Under the shoulder of a small rover's arm, a cross member ties the frame's two sides together and takes the weight that comes down through the shoulder's foot.

- It spans two parallel PVC pipes of 20 mm outside diameter, whose axes lie 230 mm apart at its own height. They must not be drilled for it.
- Two vertical M4 bolts from the foot pass through it, 7 and 25 mm left of the middle.
- Saddles under the foot are hollowed to sit on a 20 mm round.
- Load: up to 30 N downward between the bolts. Other parts take the arm's horizontal thrust.
- Dry indoor use, with sand dust.
- Two a year.

The saddles call for a 20 mm round and the side pipes are PVC, so the same kind of 20 x 2 mm pipe can be cemented straight onto them. A tee at each end would do the same job, but would cut each side pipe in two.

Each end is coped to the side pipe's radius, which gives the cement a curved face. Two equal pipes would cope to feather edges at top and bottom. I saw the piece to 222 mm first, so the horns stop 4 mm short of the side pipe's axis and keep about 0.8 mm of thickness.

The bolts take 4.5 mm holes through top and bottom, where bending is highest. As a simple beam, 30 N gives 1.7 N m. On the roughly 320 mm³ left at a hole, that is about 5 MPa.

The model, in build123d:

```python
"""Fork bearer."""

from math import cos, radians, sin
from typing import NamedTuple
from build123d import *

M4_HOLE = 4.5
PIPE_D = 20
PIPE_WALL = 2
COPE_STOP = 4  # from the crossing pipe's axis to a coped end's horns
HALF_WIDTH = 115
ARM_Y = -16
FORK_BOLTS = 9


class Tube(NamedTuple):
    """A length of pipe along x. holes: (x, "y" or "z", diameter), through both walls. coped: x of the pipes along y that it butts on.
    reamed: (diameter, depth) of a seat in its far end. pegged: (x, degrees from y toward z, diameter) of holes through one wall."""
    start: float
    end: float
    holes: tuple = ()
    coped: tuple = ()
    d: float = PIPE_D
    wall: float = PIPE_WALL
    reamed: tuple = ()
    pegged: tuple = ()


def bearer(*holes):
    return Tube(COPE_STOP - HALF_WIDTH, HALF_WIDTH - COPE_STOP, holes, (-HALF_WIDTH, HALF_WIDTH))


FORK_BEARER = bearer(*((ARM_Y + way * FORK_BOLTS, "z", M4_HOLE) for way in (-1, 1)))


def rod(d, start, end, mode=Mode.ADD):
    axis = Vector(end) - Vector(start)
    with Locations(Plane(start, z_dir=axis)):
        Cylinder(d / 2, axis.length, align=(Align.CENTER, Align.CENTER, Align.MIN), mode=mode)


def bore(d, start, end):
    rod(d, start, end, Mode.SUBTRACT)


def polar(r, angle):
    return r * cos(radians(angle)), r * sin(radians(angle))


size = FORK_BEARER

with BuildPart() as part:
    with BuildSketch(Plane.YZ.offset(size.start)):
        Circle(size.d / 2)
        Circle(size.d / 2 - size.wall, mode=Mode.SUBTRACT)
    extrude(amount=size.end - size.start)
    if size.reamed:
        bore(size.reamed[0], (size.end - size.reamed[1], 0, 0), (size.end, 0, 0))
    for x, axis, d in size.holes:
        reach = Vector(0, size.d, 0) if axis == "y" else Vector(0, 0, size.d)
        bore(d, Vector(x, 0, 0) - reach, Vector(x, 0, 0) + reach)
    for x, angle, d in size.pegged:
        bore(d, (x, 0, 0), (x, *polar(size.d, angle)))
    for x in size.coped:
        bore(PIPE_D, (x, -size.d, 0), (x, size.d, 0))

result = part.part
```
